A pool cleaner rolls on this idle wheel, which must take a 100 N knock at the tread, run flooded in chlorinated water and trap no air. From its inner face outwards, it turns on a 12 mm stub through two 6901 bearings (12 x 24 x 6 mm), the outer one ending at 21 mm; a hub cap then presses in with a 26 mm spigot from 21 to 26 mm, and the cap's 122 mm skirt reaches in to 12.2 mm. The rubber tyre is 24.5 mm wide at its bore, which is 144.6 mm unstretched, sits centred at 14.75 mm, and must not creep off sideways. At two to a cleaner, 60,000 are needed a year.

Acetal is tough and takes up little water, and a moulding can carry every seat.

The tyre sits on a 147 mm seat, so it is stretched 2.4 mm on diameter, between two lips that stop it creeping. Two slides in the mould form this seat.

A solid rim would be over 10 mm thick and would sink. I fold it instead: two walls about 3 mm thick, joined at the outer face, with a groove open to the inner face. A 2.5 mm web joins rim to hub, and stops 0.7 mm short of the cap's skirt.

Twelve 10 mm holes near the web's edge let air out wherever the wheel stops.

The bearing seats are 24.1 mm, with eight small ribs that crush by about 0.15 mm and grip without a tight bore tolerance. The cap's seat has the same ribs. A 22 mm bore between the bearings leaves a shoulder behind each.

The part in FreeCAD (millimetres):

```python
"""Rear wheel."""

import math

import FreeCAD as App
import Part
from FreeCAD import Vector

WALL = 2.5
DRAFT = 1
RIM_R, RECESS_R, HUB_LENGTH, WEB_Z = 73.5, 61.4, 21, 9
SPIGOT_R = 13
SPIGOT_TOP = 26
VENT_D, VENT_R, VENTS = 10, 53.5, 12  # holes in the web that flood and drain the wheel
WHEEL_BEARING = (12, 24, 6)

ORIGIN, Z_AXIS = Vector(0, 0, 0), Vector(0, 0, 1)


def turned(outline):
    """An (r, z) outline revolved about z."""
    points = [Vector(r, 0, z) for r, z in outline]
    return Part.Face(Part.makePolygon(points + points[:1])).revolve(ORIGIN, Z_AXIS, 360)


def ring(shape, radius, count):
    """Copies of a shape spaced evenly on a circle about z."""
    first = shape.translated(Vector(radius, 0, 0))
    return [first.rotated(ORIGIN, Z_AXIS, i * 360 / count) for i in range(count)]


seat, w, r, mouth, web = WHEEL_BEARING[1] / 2 + 0.05, WHEEL_BEARING[2], RECESS_R, SPIGOT_R - 0.02, WEB_Z + WALL
hub = [(15.1, WEB_Z), (14.9, 0), (seat + 0.4, 0), (seat, 0.4), (seat, w), (11, w), (10.9, web), (11, HUB_LENGTH - w), (seat, HUB_LENGTH - w), (seat, HUB_LENGTH - 0.4), (seat + 0.4, HUB_LENGTH),
       (mouth, HUB_LENGTH), (mouth, SPIGOT_TOP - 0.5), (mouth + 0.5, SPIGOT_TOP), (14.9, SPIGOT_TOP), (15.1, web)]
recess = [(r - 0.15, web), (r + 0.1, 27.8), (r + 0.8, 28.5)]
rim = [(71.5, 28.5), (72.3, 29.5), (74.5, 29.5), (75, 29), (75, 27.6), (RIM_R, 27), (RIM_R, 2.5), (76, 1.8), (76, 0), (70.9, 0), (70.5, 25), (69.5, 26), (66, 26), (65, 25), (64.6, 1), (62.3, 1), (62.2, WEB_Z)]

vent = Part.makeCone(VENT_D / 2, VENT_D / 2 - WALL * math.tan(math.radians(DRAFT)), WALL, Vector(0, 0, WEB_Z))
part = turned(hub + recess + rim).cut(ring(vent, VENT_R, VENTS))

for bore, floor, depth, way in ((seat, w, w, -1), (seat, HUB_LENGTH - w, w, 1), (mouth, HUB_LENGTH, SPIGOT_TOP - HUB_LENGTH, 1)):  # crush ribs that grip the bearings and the cap
    outline = [(0, 0), (0.7, 0), (0.7, depth - 1.5), (0.4, depth - 0.5), (0, depth - 0.5)]
    rib = turned([(x, floor + way * z) for x, z in outline])
    part = part.fuse(ring(rib, bore + 0.5, 8))

result = part.removeSplitter()
Part.show(result)
```
